- Stops a pool cleaner's handle from turning on its pivot until a button is pushed. The same push must free a pawl that fixes the pivot's position.
- Stations run outward along the pivot axis from the machine's middle, in mm.
- Pivot piece, fixed against turning: an 18.2 square pocket from 201 to 218.7, then a 7.8 hole inward to 190.
- Handle cover, of ASA, which turns: a matching square recess from 219 to 224.5.
- Button: pushes in by 6. Its round stem, 8.9 across, ends at 215.
- Pawl: its outer face is at 190. One 3.5 mm screw, 45 long, passes through pawl and lock into the button.
- A spring of 11 mm outside diameter pushes outward at 212.5.
- Torque: 12 N m, from a 95 N pull at the grip, 250 from the pivot, shared by two locks. It arises when the machine, full of water, is tipped up by its folded handle.
- Sand gets in. 40,000 a year.

A square that bridges the two pockets locks them; pushed wholly into one, it frees the other. I make it 18 mm square from 212.5 to 224.3, so it stands 5.3 mm deep in the cover. A push of 6 mm brings its end to 218.3, just below the pivot piece's face, and the handle turns.

Under torque each side presses over half its width, with the pressure rising to the corner. 12 N m then gives about 21 MPa. The cover's ASA is the weaker side and yields at 40 MPa or more, acetal at about 60, so both carry it. Acetal also slides wet without sticking.

A stem of 7.5 mm runs on to 190 and meets the pawl, so screw, pawl, lock and button move as one. The hole through it is wider than the screw, which threads only into the button.

The square is hollow from outside, with a floor of 2.5 mm and walls that thin from 2.5 mm there to 2.2 mm at the rim, for even moulding. Four ribs in the hollow centre the button's stem.

The model, in build123d:

```python
"""Handle lock. Square that ties the handle to its pivot piece until the button pushes it in.

Z is the pivot's axis and gives the stations, also those whose names end in _Y.
"""

import math
from build123d import *

THIN = 2.5  # walls and floor
DRAFT = 1
PILOT = 2.8
CLEAR = 3.8
NOTCH_Y = 190
STEM_D = 7.5
LOCK_W, LOCK_Y = 18, (212.5, 224.3)  # the square stands 5.3 deep in the cover, which gives 21 MPa at 12 N m


def tan(degrees):
    return math.tan(math.radians(degrees))


def spot(axis, u, v, w):
    """The point that lies at w along the axis; u, v are the other two coordinates in their natural order."""
    return Vector({"x": (w, u, v), "y": (u, w, v), "z": (u, v, w)}[axis])


def oblong(u0, u1, v0, v1, r=0):
    return [(u0, v0, r), (u1, v0, r), (u1, v1, r), (u0, v1, r)]


def outline(corners, place, grow=0.0):
    """A closed wire through corners (u, v, radius), moved outward by grow; place turns u, v into a point."""
    points, count = [Vector(*c[:2]) for c in corners], len(corners)
    hand = math.copysign(1, sum(points[k - 1].cross(points[k]).Z for k in range(count)))
    ways = [(points[(k + 1) % count] - points[k]).normalized() for k in range(count)]
    turns = [math.atan2(ways[k - 1].cross(ways[k]).Z, ways[k - 1].dot(ways[k])) for k in range(count)]
    out = [Vector(w.Y, -w.X) * hand for w in ways]
    points = [p + (out[k - 1] + out[k]) * (grow / (1 + math.cos(turns[k]))) for k, p in enumerate(points)]
    radii = [max(c[2] + grow * math.copysign(1, t * hand), 0.4) if len(c) > 2 and c[2] else 0 for c, t in zip(corners, turns)]
    backs = [r * math.tan(abs(t) / 2) for r, t in zip(radii, turns)]
    need = [(backs[k] + backs[(k + 1) % count]) / (points[(k + 1) % count] - points[k]).length for k in range(count)]
    backs = [b if max(need[k - 1], need[k]) < 1 + 1e-6 else 0.97 * b / max(need[k - 1], need[k]) for k, b in enumerate(backs)]
    at, edges = lambda p: place(p.X, p.Y), []
    for k, p in enumerate(points):
        start, end, following = p - ways[k - 1] * backs[k], p + ways[k] * backs[k], points[(k + 1) % count] - ways[k] * backs[(k + 1) % count]
        if backs[k]:
            edges.append(Edge.make_three_point_arc(at(start), at(p + (ways[k] - ways[k - 1]).normalized() * backs[k] * math.tan(abs(turns[k]) / 4)), at(end)))
        if (following - end).length > 1e-4:
            edges.append(Edge.make_line(at(end), at(following)))
    return Wire(edges)


def lofted(axis, levels, ruled=True):
    """A solid through levels (place along the axis, corners, grow)."""
    return Solid.make_loft([outline(corners, lambda u, v: spot(axis, u, v, w), grow) for w, corners, grow in levels], ruled)


def prism(axis, corners, start, end, draft=0, grow=0.0):
    """An extrusion from start to end that narrows by the draft."""
    if draft:
        return lofted(axis, [(start, corners, grow), (end, corners, grow - abs(end - start) * tan(draft))])
    return Solid.extrude(Face(outline(corners, lambda u, v: spot(axis, u, v, start), grow)), spot(axis, 0, 0, end - start))


def peg(axis, at, d, start, end, draft=0):
    """A round boss or hole, d across at start, that narrows by the draft."""
    base, length = Plane(spot(axis, *at, start), z_dir=spot(axis, 0, 0, end - start)), abs(end - start)
    return Solid.make_cone(d / 2, d / 2 - length * tan(draft), length, base) if draft else Solid.make_cylinder(d / 2, length, base)


def pilot(axis, at, start, end, d=PILOT):
    """The hole for a tapping screw, drafted from its mouth at start."""
    return peg(axis, at, d, start, end, 0.55)


def lock_square(grow=0.0):
    return oblong(-LOCK_W / 2 - grow, LOCK_W / 2 + grow, -LOCK_W / 2 - grow, LOCK_W / 2 + grow, 1.5 + grow)


with BuildPart() as lock:
    add(prism("z", lock_square(), LOCK_Y[0], LOCK_Y[1], 0.5))
    add(peg("z", (0, 0), STEM_D, LOCK_Y[0], NOTCH_Y, 0.5))
    add(prism("z", lock_square(-THIN), LOCK_Y[0] + THIN, LOCK_Y[1] + 1, -DRAFT), mode=Mode.SUBTRACT)
    with PolarLocations(0, 4):  # ribs that centre the button
        add(prism("z", oblong(4.6, LOCK_W / 2 - 1, -0.9, 0.9), LOCK_Y[0] + 1, LOCK_Y[1] - 1, DRAFT))
    add(pilot("z", (0, 0), LOCK_Y[0] + THIN, NOTCH_Y - 1, CLEAR + 0.4), mode=Mode.SUBTRACT)

result = lock.part
```
